The back half of a plush toy's hard core carries the purr motor, the speaker and the charging port. Datum: head's middle, x right, y up, z to the face; the front half meets it at z = 0 on a 65 × 50 mm outline, centred at y = -3, and is joined at (±28.4, 17.9) and (±28.4, -23.9).

- Motor at (14, -6), can 24.4 mm across. Its flat bracket, 10 mm wide, rests at z = -7.5 and is held at (22.2, 8.2) and (5.8, -20.2). A weight of 7 mm radius spins below it, down to z = -14.5.
- Speaker, 20 mm across and 16.8 mm open, at (-14, 4.5), facing back. A ring presses it down through a foam gasket 21 mm across, and is screwed on at (-2.7, 11) and (-25.3, -2), at z = -11.2.
- Port board: outside, held at (±18.5, -12) at z = -24.7. USB plugs and a key push on it between x = -7 and 3. Its six-way lead comes inside.
- Two 2 × 10 mm pins, shared with the front half, at y = 17.2 (along x) and -24.2 (along z); webbing pulls each with 90 N.

Straight-opening mould, 50,000 a year.

Three units with different needs share one floor, so each gets its own moulded seat. The shell is ABS, injection moulded and parted at the rim, with a 2 mm wall and its back at z = -18.

The motor sits over a round well of 25 mm bore. Its wall stays more than 5 mm from the spinning weight and keeps leads and fibre out. Two notches let the bracket through to its bosses.

The speaker rests on a raised ledge inside a 20.3 mm ring, behind five slots 1.6 mm wide.

On the outside, two posts 6.7 mm high carry the port board. A rib between them backs it behind socket and key, where it would otherwise bend at each push. A 13 × 3.4 mm opening passes the lead's plug.

A lip 1.5 mm high locates the front half. It is broken at the crown, where half-grooves take the pin. The chin pin stands in a boss. All of these draw straight.

CAD program (CadQuery, mm):

```python
"""Rear shell."""

import math
import cadquery as cq

GASKET_D = 21
CORE_W, CORE_H, CORE_R, CORE_Y = 65, 50, 20, -3
CORE_FRONT = 34
CORE_BACK = 18
CORE_EDGE = 4
WALL, RIB, ROOT_R, DRAFT = 2, 1.2, 0.3, 1.5
LIP_T = 0.95
LIP_H = 1.5
PILOT = 1.6
CLEAR = 2.3
BOSS_D = 4.2
SHORT_SCREW = 6
LONG_SCREW = 8
LUG_W = 4.6
LUG_BACK = 2.5
LUG_R = 0.5
LUGS = [(sx * 28.4, CORE_Y + sy * 20.9) for sx in (-1, 1) for sy in (-1, 1)]
PIN_D, PIN_L, PIN_Y, PIN_RIB = 2, 10, 17.2, 3.3  # the crown loop's anchor
CHIN_PIN_Y, CHIN_BOSS, PIN_PLAY = -24.2, 4, 0.08  # the chin loop's anchor stands across the parting, in a boss of each shell
BOARD_T = 1
SOCKET_D = 2.9
MOTOR_X, MOTOR_Y, MOTOR_Z = 14, -6, -6.5  # middle of the can's front; the shaft points to the back
WELL_D, WELL_TOP = 25, -3
BRACKET_T = 1
BRACKET_W = 10
BRACKET_REACH = 16.4
BRACKET_TURN = 60
SPEAKER_X = -14
SPEAKER_Y = 4.5
SPEAKER_D = 20
SPEAKER_OPEN = 16.8
SPEAKER_RIM = 1
SPEAKER_LEDGE = 1
SPEAKER_SEAT = 4.8
SPEAKER_REACH = 13
SPEAKER_TURN = 30
GRILLE, GRILLE_W, GRILLE_STEP = (8, 13, 14.5, 13, 8), 1.6, 3
PORT_Y = -12
PLATE_W = 27
PLATE_Z = 35
PORT_SCREW_X = 18.5
USB_X = 3.2
USB_L = 9.3
KEY_X = -7
PORT_WIRE_Y, PORT_WIRE_PITCH = -17.3, 2
PORT_LEAD = {"VBUS": "red", "GND": "black", "DP": "green", "DM": "white", "KEY": "blue", "LIGHT": "yellow"}
WEB_W = 5
RING_WEB_W = 4.2
WEB_T = 0.5
WEB_WAIST = 0.2
SLOPE = math.tan(math.radians(DRAFT))
BACK_IN = WALL - CORE_BACK
BRACKET_Z = MOTOR_Z - BRACKET_T
PORT_BOARD_Z = USB_L - PLATE_Z
SPEAKER_Z = BACK_IN + SPEAKER_LEDGE
RIM_Z = SPEAKER_Z + SPEAKER_RIM
PORT_SCREWS = [(side * PORT_SCREW_X, PORT_Y) for side in (-1, 1)]
ORIGIN, Z_AXIS = (0, 0, 0), (0, 0, 1)


def opposite(x, y, reach, turn):
    """Two places across a centre."""
    return [(x + side * reach * math.cos(math.radians(turn)), y + side * reach * math.sin(math.radians(turn))) for side in (-1, 1)]


BRACKET_SCREWS = opposite(MOTOR_X, MOTOR_Y, BRACKET_REACH, BRACKET_TURN)
SPEAKER_SCREWS = opposite(SPEAKER_X, SPEAKER_Y, SPEAKER_REACH, SPEAKER_TURN)


def drafted_block(width, height, length, draft):
    """A block along Z that narrows from the origin; a negative draft widens it."""
    lean = 2 * abs(length) * math.tan(math.radians(draft))
    return cq.Workplane().rect(width, height).workplane(offset=length).rect(width - lean, height - lean).loft()


def drafted_slot(span, width, length, draft):
    """The same with round ends, whose centres are span apart along X."""
    lean = 2 * abs(length) * math.tan(math.radians(draft))
    return (
        cq.Workplane()
        .slot2D(span + width, width)
        .workplane(offset=length)
        .slot2D(span + width - lean, width - lean)
        .loft()
    )


def drafted_rods(places, d, start, length, draft):
    """Round rods along Z that narrow from start; a negative draft widens them."""
    lean = abs(length) * math.tan(math.radians(draft))
    rod = cq.Workplane(origin=(0, 0, start)).circle(d / 2).workplane(offset=length).circle(d / 2 - lean).loft().val()
    return cq.Workplane().newObject([rod.moved(cq.Location((x, y, 0))) for x, y in places])


def core_outline(inset, z=0):
    """The shells' section at z, so far inside their skin."""
    inset += abs(z) * SLOPE
    return (
        cq.Sketch()
        .rect(CORE_W - 2 * inset, CORE_H - 2 * inset)
        .vertices()
        .fillet(CORE_R - inset)
        .moved(cq.Location((0, CORE_Y, z)))
    )


def rear_body(inset):
    return (
        cq.Workplane()
        .placeSketch(core_outline(inset), core_outline(inset, inset - CORE_BACK))
        .loft()
        .faces("<Z")
        .edges()
        .fillet(CORE_EDGE - inset)
    )


def lip():
    """The locating lip, broken at the crown for the loop's anchor."""
    return (
        cq.Workplane()
        .placeSketch(core_outline(WALL - LIP_T))
        .extrude(LIP_H)
        .cut(cq.Workplane().placeSketch(core_outline(WALL)).extrude(LIP_H))
        .cut(cq.Workplane().box(2 * PIN_L, 4 * WALL, 4 * LIP_H).translate((0, CORE_Y + CORE_H / 2, 0)))
    )


def lug(x, y):
    """A screw lug that runs from its screw towards the middle of the shell's corner."""
    out_x = x - math.copysign(CORE_W / 2 - CORE_R, x)
    out_y = y - CORE_Y - math.copysign(CORE_H / 2 - CORE_R, y)
    return (
        drafted_slot(4, LUG_W, -LUG_BACK, 1)
        .translate((-2, 0, 0))
        .rotate(ORIGIN, Z_AXIS, math.degrees(math.atan2(out_y, out_x)))
        .translate((x, y, 0))
    )


def anchor_rib(side):
    return drafted_block(PIN_RIB, 4 * PIN_D, -CORE_BACK, -DRAFT / 3).translate(
        (side * (WEB_W / 2 + 0.3 + PIN_RIB / 2), PIN_Y + PIN_D, 0)
    )


def chin_boss(way):
    """Runs along the bottom wall of the front (1) or rear (-1) shell, from beside the chin loop to the floor."""
    return (
        drafted_slot(2 * PIN_D, CHIN_BOSS, way * CORE_FRONT, -DRAFT / 3)
        .rotate(ORIGIN, Z_AXIS, 90)
        .translate((0, CHIN_PIN_Y - PIN_D, way * (RING_WEB_W / 2 + 0.2)))
    )


def chin_groove(way):
    """Cores the chin boss out from outside, beyond the pin's end."""
    return (
        drafted_slot(2 * WALL, CHIN_BOSS - 2 * RIB, way * CORE_FRONT, -DRAFT / 2)
        .rotate(ORIGIN, Z_AXIS, 90)
        .translate((0, CHIN_PIN_Y - WALL, way * (PIN_L / 2 + WALL)))
    )


def anchor_slits():
    """The crown loop and the chin loop leave the core here."""
    thick = 2 * WEB_T + WEB_WAIST + 0.2
    slits = cq.Workplane().box(WEB_W + 0.4, 3 * WALL, thick).translate((0, CORE_Y + CORE_H / 2, 0))
    for way in (1, -1):
        slit = drafted_block(thick + 0.2, 3 * WALL, way * (RING_WEB_W / 2 + 0.2), DRAFT)
        slits = slits.union(slit.translate((0, CORE_Y - CORE_H / 2, 0)))
    return slits


def anchor_room():
    # the crown pin's grooves
    grooves = cq.Workplane().cylinder(PIN_L + 0.2, PIN_D / 2 + PIN_PLAY).rotate(ORIGIN, (0, 1, 0), 90)
    room = anchor_slits().union(grooves.translate((0, PIN_Y, 0)))
    for way in (1, -1):  # the chin pin's holes, with their lead-in
        room = room.union(cored([(0, CHIN_PIN_Y)], PIN_D + 3 * PIN_PLAY, 0, way * (PIN_L / 2 + 0.1)))
        room = room.union(
            drafted_rods([(0, CHIN_PIN_Y)], PIN_D + 2 * PIN_PLAY + 0.6, way * (RING_WEB_W / 2 + 0.2), way * 0.4, 45)
        )
    return room


def ring_wall(x, y, z, bore, thick, length):
    """A round wall that stands on z, with draft inside and out; bore and thick hold at its free end."""
    lean = length * SLOPE / 2
    return (
        cq.Workplane("XZ")
        .polyline(
            [
                (bore / 2 - lean, z - 0.5),
                (bore / 2 + thick + lean, z - 0.5),
                (bore / 2 + thick, z + length),
                (bore / 2, z + length),
            ]
        )
        .close()
        .revolve(360, (0, 0, 0), (0, 1, 0))
        .translate((x, y, 0))
    )


def bosses(places, top, length):
    """Screw bosses that widen from their free end at top."""
    return drafted_rods(places, BOSS_D, top, length, -DRAFT / 2)


def cored(places, d, mouth, depth):
    """Blind holes that narrow from their mouth."""
    return drafted_rods(places, d, mouth, depth, DRAFT / 2)


def roots(shell, z):
    """The edges where ribs and bosses stand free on the floor at z."""
    floors = shell.faces("|Z").filter(lambda face: abs(face.Center().z - z) < 0.01).vals()
    main, *seats = sorted(floors, key=lambda face: face.Area(), reverse=True)
    return [edge for shape in (*main.innerWires(), *seats) for edge in shape.Edges()]


def reach(point):
    """Distance from the rectangle between the corners' centres; CORE_R at the skin's rim."""
    return math.hypot(
        max(abs(point.x) - (CORE_W / 2 - CORE_R), 0),
        max(abs(point.y - CORE_Y) - (CORE_H / 2 - CORE_R), 0),
    )


def is_lug_root(edge):
    """The edges where the lugs meet the skin."""
    middle = edge.positionAt(0.5)
    return -LUG_BACK - 0.1 < middle.z < -0.1 and reach(middle) < CORE_R


def is_anchor_root(edge):
    """The edges where the anchor ribs and the chin boss meet the wall."""
    middle = edge.positionAt(0.5)
    at_rib = middle.y > PIN_Y - 2 * PIN_D and WEB_W / 2 < abs(middle.x) < WEB_W / 2 + PIN_RIB + 1
    at_boss = middle.y < CHIN_PIN_Y + CHIN_BOSS and abs(middle.x) < CHIN_BOSS
    on_wall = -0.5 < reach(middle) - (CORE_R - WALL) < 0.1
    near_floor = middle.z < BACK_IN + 1.5
    return (at_rib or at_boss) and BACK_IN - 0.1 < middle.z < -0.1 and (on_wall or near_floor)


def along_lip(shell, z):
    """The edges at z that follow the lip's outer side."""
    line = CORE_R - WALL + LIP_T
    return shell.edges().filter(
        lambda edge: abs(edge.positionAt(0.5).z - z) < 0.01 and abs(reach(edge.positionAt(0.5)) - line) < 0.01
    )


seat_top, post_top = BACK_IN + SPEAKER_SEAT, PORT_BOARD_Z + BOARD_T

shell = rear_body(0)
for x, y in LUGS:
    shell = shell.union(lug(x, y))
shell = shell.edges().filter(is_lug_root).fillet(LUG_R)
shell = shell.cut(rear_body(WALL)).union(lip())
shell = along_lip(shell, 0).fillet(ROOT_R)
shell = along_lip(shell, LIP_H).chamfer(ROOT_R)

anchors = chin_boss(-1).union(anchor_rib(-1)).union(anchor_rib(1)).intersect(rear_body(WALL / 2))
shell = shell.union(anchors)
shell = shell.edges().filter(is_anchor_root).fillet(ROOT_R)
shell = shell.cut(anchor_room()).cut(chin_groove(-1))

# the motor's well, whose wall keeps leads and fibre off the weight; two notches take the bracket
shell = shell.union(ring_wall(MOTOR_X, MOTOR_Y, BACK_IN, WELL_D, RIB, WELL_TOP - BACK_IN))
shell = shell.cut(
    drafted_block(2 * BRACKET_REACH, BRACKET_W + 0.3, WELL_TOP - BRACKET_Z, -DRAFT)
    .rotate(ORIGIN, Z_AXIS, BRACKET_TURN)
    .translate((MOTOR_X, MOTOR_Y, BRACKET_Z))
)
shell = shell.union(bosses(BRACKET_SCREWS, BRACKET_Z, BACK_IN - BRACKET_Z - 0.5))
rib_start = WELL_D / 2 + RIB / 2
bracket_rib = drafted_block(
    BRACKET_REACH - rib_start, BOSS_D - 1, BACK_IN - BRACKET_Z - 0.5, -DRAFT / 2
).translate(((BRACKET_REACH + rib_start) / 2, 0, 0))
for turn in (BRACKET_TURN, BRACKET_TURN + 180):
    shell = shell.union(bracket_rib.rotate(ORIGIN, Z_AXIS, turn).translate((MOTOR_X, MOTOR_Y, BRACKET_Z)))
shell = shell.cut(cored(BRACKET_SCREWS, PILOT, BRACKET_Z, -LONG_SCREW))

# the speaker's seat
shell = (
    shell.union(ring_wall(SPEAKER_X, SPEAKER_Y, BACK_IN, GASKET_D + 0.4, RIB, SPEAKER_SEAT))
    .union(ring_wall(SPEAKER_X, SPEAKER_Y, BACK_IN, SPEAKER_D + 0.3, RIB, RIM_Z - BACK_IN))
    .union(ring_wall(SPEAKER_X, SPEAKER_Y, BACK_IN, SPEAKER_OPEN, 2.2, SPEAKER_LEDGE))
    .union(bosses(SPEAKER_SCREWS, seat_top, -SPEAKER_SEAT - 0.5))
    .cut(cored(SPEAKER_SCREWS, PILOT, seat_top, RIB - SHORT_SCREW - 0.7))
)

# posts of the port board, and a rib behind socket and key
shell = (
    shell.union(bosses(PORT_SCREWS, post_top, -CORE_BACK - post_top + 0.5))
    .cut(cored(PORT_SCREWS, PILOT, post_top, LONG_SCREW - 2))
    .union(
        drafted_block(PLATE_W * 0.6, RIB, -CORE_BACK - post_top + 0.5, -DRAFT / 2).translate(
            (KEY_X / 2 + USB_X / 2 + 2, PORT_Y, post_top)
        )
    )
)
shell = shell.cut(cq.Workplane().pushPoints(LUGS).circle(CLEAR / 2).extrude(-LUG_BACK))
for floor in (BACK_IN, -CORE_BACK):
    shell = shell.newObject(roots(shell, floor)).fillet(ROOT_R)

# the speaker's grille
for k, long in enumerate(GRILLE):
    slot_y = SPEAKER_Y + (k - len(GRILLE) // 2) * GRILLE_STEP
    shell = shell.cut(
        cq.Workplane(origin=(SPEAKER_X, slot_y, BACK_IN)).slot2D(long, GRILLE_W).extrude(-WALL)
    )
# the port lead's plug passes here
shell = shell.cut(
    cq.Workplane(origin=(KEY_X, PORT_WIRE_Y, BACK_IN))
    .rect(len(PORT_LEAD) * PORT_WIRE_PITCH + 1, SOCKET_D + 0.5)
    .extrude(-WALL)
    .edges("|Z")
    .fillet(0.8)
)

result = shell
```
